On the gear case of a prosthetic hand stands a small pinion, 7.8 mm over its teeth, and this piece holds the bush at its outer end (6.53 mm outside for a press fit, from 4.1 to 5.9 mm above the case) against 100 N from the teeth. The case offers two 2.5 mm dowels, 7.4 mm along a line from the pinion's axis and 2.4 mm to each side of it, and an M2.5 thread on that line at 11.9 mm. The driven wheel's axis is 15 mm from the pinion's, 120° from the line, and the wheel reaches a radius of 12.1 mm up to a height of 3.8 and 9.6 mm up to 4.6, while a cover leaves 6.4 mm above the case; 1,500 a year.

The bush has to line up with its partner in the case, so the bracket is milled from solid 6061, with bush seat and dowel holes bored together. A bent strip would not hold that position.

It is a step: a foot on the case and a 1.8 mm arm over the pinion. The foot starts 4.9 mm from the axis, 1 mm clear of the pinion's teeth. The arm's underside, at 4.1 mm, passes 0.3 mm over the wheel's teeth.

The arm is 10 mm wide with a round end. That leaves 1.75 mm of wall round the bush, and 0.4 mm to the wheel's boss, which stands higher than the arm's underside.

The dowels take the 100 N and the screw only clamps. Their holes are 2.52 mm, so the bracket lifts off to free the pinion. The screw is countersunk and the whole stays at 5.9 mm, under the cover.

CAD program (CadQuery, mm):

```python
"""Pinion bracket. It stands on z = 0 and reaches over the reducer's pinion, whose outer bush it holds."""

import cadquery as cq

PINION_BUSH_D, PINION_BUSH_L = 6.5, 1.8
BRACKET_W = 10
BRACKET_STEP = 4.9
BRACKET_GAP = 4.1
BRACKET_SCREW = (11.9, 0)
BRACKET_DOWELS = [(7.4, 2.4), (7.4, -2.4)]
BRACKET_DOWEL_D = 2.5


def from_below(z):
    """A workplane at height z that faces down, so that its holes run upward."""
    return cq.Workplane(cq.Plane(origin=(0, 0, z), xDir=(1, 0, 0), normal=(0, 0, -1)))


def led_in(body, spots, z, d, lead=0.3):
    """Holes with a lead-in, from z up: reamed or bored seats."""
    return body.copyWorkplane(from_below(z)).pushPoints(spots).cskHole(d, d + 2 * lead, 90)


BRACKET_T = BRACKET_GAP + PINION_BUSH_L

bracket = (
    cq.Workplane("XY")
    .center(BRACKET_SCREW[0] / 2, 0)
    .slot2D(BRACKET_SCREW[0] + BRACKET_W, BRACKET_W)
    .extrude(BRACKET_T)
    .cut(
        cq.Workplane("XY")
        .box(2 * BRACKET_W, 2 * BRACKET_W, BRACKET_GAP, centered=(False, True, False))
        .translate((BRACKET_STEP - 2 * BRACKET_W, 0, 0))
    )
)
bracket = led_in(bracket, [(0, 0)], BRACKET_GAP, PINION_BUSH_D, 0.2)
bracket = led_in(bracket, BRACKET_DOWELS, 0, BRACKET_DOWEL_D + 0.02)
bracket = (
    bracket.copyWorkplane(cq.Workplane("XY", origin=(0, 0, BRACKET_T)))
    .pushPoints([BRACKET_SCREW])
    .cskHole(2.7, 5.7, 90)
)

result = bracket
```
